A finger latch locks the sliding rods of a wagon's pull handle. It rocks on a 3 mm pin between two ears 18 mm apart. From that pin, x runs across and y toward the guide block: the block's face is at y = 5 mm and its side at x = 35 mm. A 4 × 16 mm steel dowel, carried by the latch at x = 23.5 mm, must reach y = 14.5 mm to enter a hole in the rod by 2.5 mm. A slot in the block takes the pull on the dowel. A 5 mm coil spring pushes at x = −13 mm. The user works it with one finger from the block's side, and five are made a year.

The block's slot carries the handle's pull, so the latch only has to move the dowel and hold it. Printed PA12 is strong enough, needs no mould, and gives pockets and finger tab in one piece.

It is a rocker 17.4 mm high, with 0.3 mm of play at each ear and a 3.3 mm bore for the pin. The spring sits in a 6 mm pocket, 3 mm deep, in the tail.

The dowel is bonded into a 4.2 mm pocket. A pad that rests on the block's face makes this pocket 6.5 mm deep and leaves a 2.5 mm floor behind it. The pad also stops the latch when shut.

The arm runs past the block's side and turns back along it as a 5 mm thick tab, 2 mm clear, where a finger can push it away. The tail meets the block after about 10°. By then the dowel has moved 23.5 × sin 10° = 4 mm, enough to leave the rod.

The model, in build123d:

```python
"""Latch. A rocker on the head: the spring lifts its tail and holds its nose pin in the rod. The origin is its pivot."""

from build123d import *

UP = (Align.CENTER, Align.CENTER, Align.MIN)
DOWN = (Align.CENTER, Align.CENTER, Align.MAX)
BOND = 0.2  # the gap on the diameter where something is bonded into or onto a printed piece
BLOCK_D = 26
LATCH_Y = -18
LATCH_H = 17.4
SPRING_X = -13
NOSE_X = 23.5
NOSE_D, NOSE_L, NOSE_SEAT, NOSE_PAD = 4, 16, -1.5, 19  # the nose pin, the y of its pocket's floor and the x where its pad begins
SPRING_D = 5


def rounded(corners):
    """A polygon through (x, y, corner radius), listed anticlockwise."""
    with BuildSketch() as outline:
        Polygon(*[corner[:2] for corner in corners], align=None)
        for x, y, radius in corners:
            if radius:
                fillet(outline.vertices().sort_by_distance((x, y, 0))[0], radius)
    return outline.sketch


head = -BLOCK_D / 2 - LATCH_Y
with BuildPart() as latch:
    with BuildSketch():
        add(rounded([(-17, -4, 1.5), (42, -4, 6), (42, 16, 2), (37, 16, 2), (37, head, 0), (NOSE_PAD, head, 0), (NOSE_PAD, 2, 0), (-17, 2, 0)]))
        Circle(4)
        Circle(3.3 / 2, mode=Mode.SUBTRACT)
    extrude(amount=LATCH_H / 2, both=True)
    with Locations(Plane((NOSE_X, NOSE_SEAT, 0), z_dir=(0, 1, 0))):
        Cylinder((NOSE_D + BOND) / 2, NOSE_L, align=UP, mode=Mode.SUBTRACT)
    with Locations(Plane((SPRING_X, 2, 0), z_dir=(0, 1, 0))):
        Cylinder(SPRING_D / 2 + 0.5, 3, align=DOWN, mode=Mode.SUBTRACT)

result = latch.part
```
